To change a robot's 9 kg print head quickly, half of the joint stays on the arm, and this is that half. The arm's tool flange has a Ø63 H7 recess 6 mm deep, six M8 threads on Ø100 and a Ø8 pin on the same circle, midway between two threads. Call the pin's direction 0°. The head arrives with a Ø50 pilot 3.5 mm high and four M6 screws on Ø122, at 21° either side of 0° and of 180°. They reach 14 mm past its face. A Ø8 pin on Ø80 at 180° clocks it. The flange can twist the joint with 244 N m at peak. Heads are changed between hires, so the threads see repeated use. 120 a year.

Both neighbours centre on round pilots, so the adapter is a turned disc, Ø135 by 15 mm. I use 6061 because it hangs at the far end of the arm, where weight is dear.

Threads in aluminium that are used often wear, and length alone doesn't stop that. Bare M6 threads through the full 15 mm, two and a half diameters, would still be 6061 and wear. So the four holes for the head's screws are tapped right through at Ø7.3, for stainless wire thread inserts, M6 × 12. Set one turn, 1 mm, below the face, the inserts end 13 mm down, and the head's screws, at 14 mm, reach right through them once the tangs are broken off. The wider holes leave 2.85 mm of metal to the rim. At a modest 10 kN a screw, friction holds 4 × 10 × 0.15 × 61 = 366 N m, above the 244 asked.

A 5 mm spigot enters the flange's recess without touching bottom. The M8 heads sink 8.5 mm, below the face that the head lands on, and leave 6.5 mm of metal under them. In front, a recess of Ø50, 4 mm deep, takes the head's pilot. A Ø30 bore saves weight in the middle. The rim also has one M6 accessory hole.

The part in CadQuery (millimetres):

```python
"""Head adapter."""

import math
import cadquery as cq

LEAD_IN = 0.5


def polar(r, angle):
    return r * math.cos(math.radians(angle)), r * math.sin(math.radians(angle))


SEAT_PLAY = 0.02  # off a spigot that enters an H7 seat; such seats are gauged, and sized by the finish pass
ISO_PCD = 100
ISO_RECESS = 63
SPIGOT = 5
HEAD_ADAPTER_D, HEAD_ADAPTER_T, HEAD_BORE, HEAD_PILOT, HEAD_PILOT_DEPTH = 135, 15, 30, 50, 4
HEAD_PCD, HEAD_ANGLES = 122, [turn + way * 21 for turn in (0, 180) for way in (-1, 1)]
INSERT_THREAD = 7.3  # the tapped hole for a stainless wire thread insert M6 x 12, set 1 mm below the face
MOUNT_PCD = 80
CHAMFER = 1
DOWEL, DOWEL_DEPTH = 8, 11

spigot_r = (ISO_RECESS - SEAT_PLAY) / 2
outer_r, bore_r, pilot_r = HEAD_ADAPTER_D / 2, HEAD_BORE / 2, HEAD_PILOT / 2
pilot_z = HEAD_ADAPTER_T - HEAD_PILOT_DEPTH

# Turned body
adapter = (
    cq.Workplane("XZ")
    .polyline([
        (spigot_r, -SPIGOT),
        (spigot_r, 0),
        (outer_r - CHAMFER, 0),
        (outer_r, CHAMFER),
        (outer_r, HEAD_ADAPTER_T - CHAMFER),
        (outer_r - CHAMFER, HEAD_ADAPTER_T),
        (pilot_r + CHAMFER, HEAD_ADAPTER_T),
        (pilot_r, HEAD_ADAPTER_T - CHAMFER),
        (pilot_r, pilot_z),
        (bore_r + CHAMFER, pilot_z),
        (bore_r, pilot_z - CHAMFER),
        (bore_r, -SPIGOT + CHAMFER),
        (bore_r + CHAMFER, -SPIGOT),
    ])
    .close()
    .revolve(360, (0, 0, 0), (0, 1, 0))
)

# Tool holes
adapter = (
    adapter.faces(">Z").workplane(origin=(0, 0, HEAD_ADAPTER_T))
    .polarArray(ISO_PCD / 2, 30, 360, 6)
    .cboreHole(9, 15, 8.5)
)

# Head holes
adapter = (
    adapter.faces(">Z").workplane(origin=(0, 0, HEAD_ADAPTER_T))
    .pushPoints([polar(HEAD_PCD / 2, angle) for angle in HEAD_ANGLES])
    .hole(INSERT_THREAD)
)

# Dowel holes, one in the front and one in the back of the flange
adapter = (
    adapter.faces(">Z").workplane(origin=(0, 0, HEAD_ADAPTER_T))
    .pushPoints([(-MOUNT_PCD / 2, 0)])
    .cskHole(DOWEL, DOWEL + 2 * LEAD_IN, 90, depth=DOWEL_DEPTH)
)
adapter = (
    adapter.faces("<Z").workplane(offset=-SPIGOT, origin=(0, 0, 0))
    .pushPoints([(ISO_PCD / 2, 0)])
    .cskHole(DOWEL, DOWEL + 2 * LEAD_IN, 90, depth=DOWEL_DEPTH)
)

# Accessory hole, M6 with its tap drill running on past the thread
accessory_hole = (
    cq.Workplane("YZ", origin=(-HEAD_ADAPTER_D / 2, 0, HEAD_ADAPTER_T / 2))
    .circle(6 / 2)
    .extrude(11)
    .faces(">X")
    .workplane()
    .circle(5 / 2)
    .extrude(3)
)

result = adapter.cut(accessory_hole)
```
